A runway rail is bolted to an upright steel plate. This piece backs the joint from the other side and gives the rail something to stand on while the bolts go in. Two a rack, 4,000 a year.

The datum is the mid-height of the rail, on the face where rail and plate touch. The rail is flat bar, 38 mm high and 10 mm thick, and its height may vary a little. The plate is 6 mm thick, 44 mm wide beside the rail, and runs on down below it. Two M8 x 30 bolts come through plate and rail, 22 mm apart at mid-height, and must find their thread in this piece. One more M8 bolt, with a nut, joins it to the plate 34 mm below the datum.

The rail rests on it with 250 N. The nearest rung is 71.5 mm away along the rail, from the piece's sawn end to the rung's near side. Dry indoor air.

The piece has three jobs, all in one section: a back behind the rail, a ledge under it and a tab against the plate. A constant section means it can be extruded in 6061-T6 and sawn to 40 mm lengths, with no bending or welding.

The back is 12 mm thick, because it holds the M8 threads: one and a half diameters in aluminium. The 30 mm bolts pass 16 mm of plate and rail and fill it with 2 mm over.

Ledge and tab are 6 mm thick. At 250 N the ledge sees only about 5 MPa. The tab reaches 10 mm below the centre of its 9 mm bolt hole.

The section stays open at the top, so a rail slightly over or under 38 mm still fits. The bolts draw the back against the rail.

Holes are drilled and tapped in a jig. The powder coat is masked at threads and seats, so the joint also conducts.

The model, in CadQuery:

```python
"""Stand-off strap."""

import cadquery as cq

M8 = 8
M8_HOLE = 9
RAIL_H = 38
RAIL_W = 10
RAIL_Z = 2316
STRAP_W, STRAP_T, STRAP_BACK, STRAP_BOLT_Z, STRAP_TAB = 40, 6, 12, 2282, 10
RAIL_BOLT_X = (-11, 11)
width = STRAP_W
tab_bolts = [0]
tab_hole = M8_HOLE
rail_bolts = RAIL_BOLT_X
rail_hole = M8

top, back, foot = RAIL_H / 2, -RAIL_W - STRAP_BACK, STRAP_BOLT_Z - RAIL_Z - STRAP_TAB
strap = (
    cq.Workplane("YZ")
    .polyline([
        (0, foot),
        (0, -top),
        (-RAIL_W, -top),
        (-RAIL_W, top),
        (back, top),
        (back, -top - STRAP_T),
        (-STRAP_T, -top - STRAP_T),
        (-STRAP_T, foot),
    ])
    .close()
    .extrude(width / 2, both=True)
    .edges("|X")
    .fillet(1)
)
holes = (
    cq.Workplane("XZ")
    .pushPoints([(x, STRAP_BOLT_Z - RAIL_Z) for x in tab_bolts])
    .circle(tab_hole / 2)
    .extrude(-back)
    .pushPoints([(x, 0) for x in rail_bolts])
    .circle(rail_hole / 2)
    .extrude(-back)
)

result = strap.cut(holes)
```
